At the top of a pool cleaner, two water tubes become one turning outlet. Design the piece between them. The datum is midway between the tubes, with z = 0 at the end that takes them.

- **Tubes:** ASA, 36 mm outside and 33 mm inside, at x = ±23.5, reaching to z = 22. One at a time carries 5 m³/h.
- **Outlet:** a journal 49 mm across turns between z = 82.5 and 105, with a 1.5 mm washer at each end. A collar of 54.7 mm bore snaps on from above. It rests at z = 107, reaches down to z = 101, and has an inner bead of 53.7 mm just below z = 104.2.
- **Straps:** two tongues, 4.5 mm thick, enter toward +z from z = 6. One is 17 mm wide at x = 48, the other 14 mm wide at x = −48. Their barbs catch 2.6 mm in, on the side away from the tubes. The narrower one must be able to go 13 mm deeper.

Lifting by the hose pulls with up to 50 N. The inside sees 0.3 bar of vacuum. Chlorinated water, sun, 50,000 a year.

Two flows have to meet in one bore without a core that gets trapped. I mould the piece in ASA, which cements to the tubes. The mould parts on the plane of symmetry. One slide cores the outlet from above, and the other cores both legs and the clips from below.

The leg cores draw straight toward the tubes. The legs blend inward on the outside, into a rounded bowl where the flows meet. The passages are about 34 mm across, close to the tubes' own bore.

The sockets are 22 mm deep. Lifting by 50 N puts only 0.01 MPa on 5,000 mm² of cement, so their depth serves to keep the tubes in line.

The barrel's bore is 49.5 mm at its shoulder, 0.25 mm clear of the journal. A 0.5 mm bead outside holds the collar. Three arches with side rails form each strap's clip. The narrow clip is open at its far end, so that strap can be shortened.

CAD program (CadQuery, mm):

```python
"""Tee head."""

import math
import cadquery as cq

WALL = 2.5
FINE_DRAFT = 0.6
PLAY = 0.25
CEMENT_PLAY = 0.05
TUBE_PITCH = 47
TUBE_D = 36
TUBE_S = 136
TUBE_LENGTH = 434
SOCKET_R = 20.5
SOCKET_FLOOR_R = TUBE_D / 2 + CEMENT_PLAY
THROAT_R = 17.3
ARCH_PITCH, ARCH_HEIGHT = 10, 7
TEE_CLIP_Z, TEE_CLIP_X = 6, 48
STRAP_THICK = 4.5
CLIP_FLARE = 1
TEE_S = 548
TEE_SOCKET_DEPTH = TUBE_S + TUBE_LENGTH - TEE_S
TEE_ROWS = [  # z, offset and radius of the legs, radius of the trunk, blend
    (27, 23.5, 20.1, 8, 4), (35, 23.1, 20, 16, 6), (43, 20.6, 19.8, 21.5, 8),
    (51, 15.8, 19.6, 24.5, 10), (59, 10.4, 19.6, 25.7, 12), (67.5, 6.8, 19.6, 26, 14),
]
TEE_RINGS_Z, TEE_RING_R = (67.5, 80), 30.5
BARREL_R, BARREL_TOP = 27.25, 107
SHOULDER_Z, SHOULDER_R, BARREL_BORE_R = 81, 22.8, 24.75
BEAD_Z, BEAD = 104.5, 0.5
COLLAR_Z = 101
COLLAR_R = 29.3
UPPER_STRAP_WIDTH = 17
BUMPER_WIDTH = 14


def tan(degrees):
    return math.tan(math.radians(degrees))


def outline(corners, plane="XY"):
    """A closed wire through corners (x, y) or (x, y, radius), ready to extrude or revolve."""
    wire = cq.Wire.makePolygon([cq.Vector(c[0], c[1], 0) for c in corners], close=True)
    for x, y, radius in (c for c in corners if len(c) == 3):
        point = cq.Vector(x, y, 0)
        corner = min(wire.Vertices(), key=lambda v: (v.Center() - point).Length)
        wire = wire.fillet2D(radius, [corner])
    workplane = cq.Workplane(plane)
    return workplane.add(wire.moved(workplane.plane.location)).toPending()


def turned(corners):
    """A solid of revolution about z from corners (r, z) or (r, z, radius)."""
    return outline(corners, "XZ").revolve(360, (0, 0, 0), (0, 1, 0))


def drafted(x0, x1, y0, y1, half, plane="XY"):
    """An oblong drawn out to both sides, narrowing away from its plane."""
    return (
        cq.Workplane(plane)
        .moveTo((x0 + x1) / 2, (y0 + y1) / 2)
        .rect(x1 - x0, y1 - y0)
        .extrude(half, taper=FINE_DRAFT)
        .mirror(plane, union=True)
    )


def clip(width, depth, foot):
    """Three arches and two side rails round a strap; they reach down by depth, where they are 2 x foot wide."""
    half = width / 2 + PLAY + 3
    arches = drafted(0, WALL, -30, 30, 20)
    for k in (1, 2):
        arches = arches.union(drafted(k * ARCH_PITCH, k * ARCH_PITCH + WALL, -30, 30, 20))
    arch = [(-depth, foot), (-depth, -foot), (ARCH_HEIGHT, -half, 5), (ARCH_HEIGHT, half, 5)]
    return (
        arches
        .intersect(outline(arch, "YZ").extrude(60).translate((-30, 0, 0)))
        .union(drafted(1, 2 * ARCH_PITCH + 1, -WALL / 2, WALL / 2, half - 0.5))
    )


def clip_slot(width, through=False):
    """The way of a strap's tongue, with a flared mouth; it ends at the third arch unless the strap can be shortened."""
    lead, face, edge = 10, STRAP_THICK / 2 + 2 * PLAY, width / 2 + 2 * PLAY
    side = face - edge * tan(FINE_DRAFT)
    mouth = (
        cq.Workplane("YZ", origin=(-lead, 0, 0))
        .polyline([(face, 0), (side, edge), (-side, edge), (-face, 0), (-side, -edge), (side, -edge)])
        .close()
        .extrude(lead + 2 * ARCH_PITCH + (WALL + 0.5) * through, taper=FINE_DRAFT)
    )
    flare = cq.Workplane("YZ", origin=(-0.1, 0, 0))
    size = 2 * (face + CLIP_FLARE), 2 * (edge + CLIP_FLARE)
    return (
        mouth
        .union(flare.rect(*size).extrude(0.1 - lead))
        .union(flare.rect(*size).extrude(CLIP_FLARE + 0.5, taper=45))
    )


def socket_profile(depth):
    """Corners (r, z) of a cemented socket from its floor to its mouth, with a lead-in."""
    mouth = SOCKET_FLOOR_R + depth * tan(FINE_DRAFT)
    return [(SOCKET_FLOOR_R, 0), (mouth, depth - 0.8), (mouth + 0.8, depth), (0, depth)]


TEE_CLIPS = [  # place, strap's width, open at the far end
    (cq.Plane((TEE_CLIP_X, 0, TEE_CLIP_Z), xDir=(0, 0, 1), normal=(0, 1, 0)).location, UPPER_STRAP_WIDTH, False),
    (cq.Plane((-TEE_CLIP_X, 0, TEE_CLIP_Z), xDir=(0, 0, 1), normal=(0, -1, 0)).location, BUMPER_WIDTH, True),
]


def tee_section(z, offset, leg, trunk, blend):
    """Two legs blended into the trunk between them."""
    x = ((trunk + blend) ** 2 - (leg + blend) ** 2 + offset ** 2) / (2 * offset)
    centre = cq.Vector(x, math.sqrt((trunk + blend) ** 2 - x * x), 0)
    leg_centre = cq.Vector(offset, 0, 0)
    on_trunk = centre.normalized() * trunk
    on_leg = leg_centre + (centre - leg_centre).normalized() * leg
    hollow = centre + ((on_trunk + on_leg) * 0.5 - centre).normalized() * blend
    half = [(on_leg.x, -on_leg.y), (offset + leg, 0), (on_leg.x, on_leg.y), (hollow.x, hollow.y), (on_trunk.x, on_trunk.y), (0, trunk), (-on_trunk.x, on_trunk.y), (-hollow.x, hollow.y)]
    points = [cq.Vector(u, v, z) for u, v in half] + [cq.Vector(-u, -v, z) for u, v in half]
    return cq.Wire.assembleEdges(
        [cq.Edge.makeThreePointArc(points[k], points[k + 1], points[(k + 2) % 16]) for k in range(0, 16, 2)]
    )


def tee_skin():
    """The tee head's outside."""
    start, neck = TEE_ROWS[0][0], BARREL_R - BEAD
    barrel = [(0, TEE_RINGS_Z[0] - 1.5)]
    for z, below, above in zip(TEE_RINGS_Z, (25, 26), (26, BARREL_R)):
        barrel += [(below, z - 1.5), (TEE_RING_R, z - 1, 0.9), (TEE_RING_R, z + 1, 0.9), (above, z + 1.5)]
    barrel += [(BARREL_R, COLLAR_Z - 3.5), (COLLAR_R - 0.5, COLLAR_Z - 2.5), (COLLAR_R - 0.5, COLLAR_Z - 0.8), (neck, COLLAR_Z - 0.3),
               (neck, BEAD_Z - 0.1), (BARREL_R, BEAD_Z), (BARREL_R, BEAD_Z + 1), (neck - 0.1, BARREL_TOP), (0, BARREL_TOP)]
    skin = cq.Workplane(obj=cq.Solid.makeLoft([tee_section(*row) for row in TEE_ROWS]))
    skin = skin.union(turned(barrel))
    socket = turned([(0, 0), (SOCKET_R, 0), (SOCKET_R, start + 0.5), (SOCKET_R - 1.5, start + 3), (0, start + 3)])
    for side in (1, -1):
        skin = skin.union(socket.translate((side * TUBE_PITCH / 2, 0, 0)))
    # Web and ribs between the sockets, and a strap clip on each
    skin = skin.union(cq.Workplane(origin=(0, 0, 1 + start / 2)).box(10, WALL, start))
    for k in range(3):
        z = TEE_CLIP_Z + k * ARCH_PITCH
        skin = skin.union(drafted(-20, 20, z, z + WALL, SOCKET_R - 1.2, "XZ"))
    for place, width, through in TEE_CLIPS:
        skin = skin.union(cq.Workplane(obj=clip(width, 16, 18).val().moved(place)))
        skin = skin.cut(cq.Workplane(obj=clip_slot(width, through).val().moved(place)))
    return skin


def tee_leg(side):
    """The socket and passage in one leg."""
    top = TEE_ROWS[-1][0] - TEE_SOCKET_DEPTH - 1
    bore = turned([(0, -top), (THROAT_R - top * tan(FINE_DRAFT), -top), (THROAT_R, 0), *socket_profile(TEE_SOCKET_DEPTH)])
    circles = [
        cq.Workplane(cq.Plane((offset, 0, z), xDir=(-1, 0, 0), normal=(0, 0, 1))).circle(leg - WALL).val()
        for z, offset, leg, *_ in TEE_ROWS
    ]
    shoulder = cq.Workplane(obj=cq.Solid.makeLoft(circles)).union(
        cq.Workplane().box(200, 200, 2 * TEE_ROWS[0][0])
    )
    return (
        bore
        .rotate((0, 0, 0), (0, 1, 0), 180)
        .translate((TUBE_PITCH / 2, 0, TEE_SOCKET_DEPTH))
        .intersect(shoulder)
        .rotate((0, 0, 0), (0, 0, 1), 90 - 90 * side)
    )


def tee_trunk():
    """The bowl in which both flows meet, and the swivel's bore above it."""
    bore = BARREL_BORE_R
    mouth = bore + (BARREL_TOP - SHOULDER_Z) * tan(FINE_DRAFT)
    return turned([(0, 30.5), (8, 30.5, 8), (18.5, 41, 25), (SHOULDER_R - 0.3, 54, 30), (SHOULDER_R, SHOULDER_Z), (bore, SHOULDER_Z),
                   (mouth, BARREL_TOP - 0.5), (mouth + 0.5, BARREL_TOP), (0, BARREL_TOP)])


tee = tee_skin()
for room in (tee_trunk(), tee_leg(1), tee_leg(-1)):
    tee = tee.cut(room)

result = tee
```
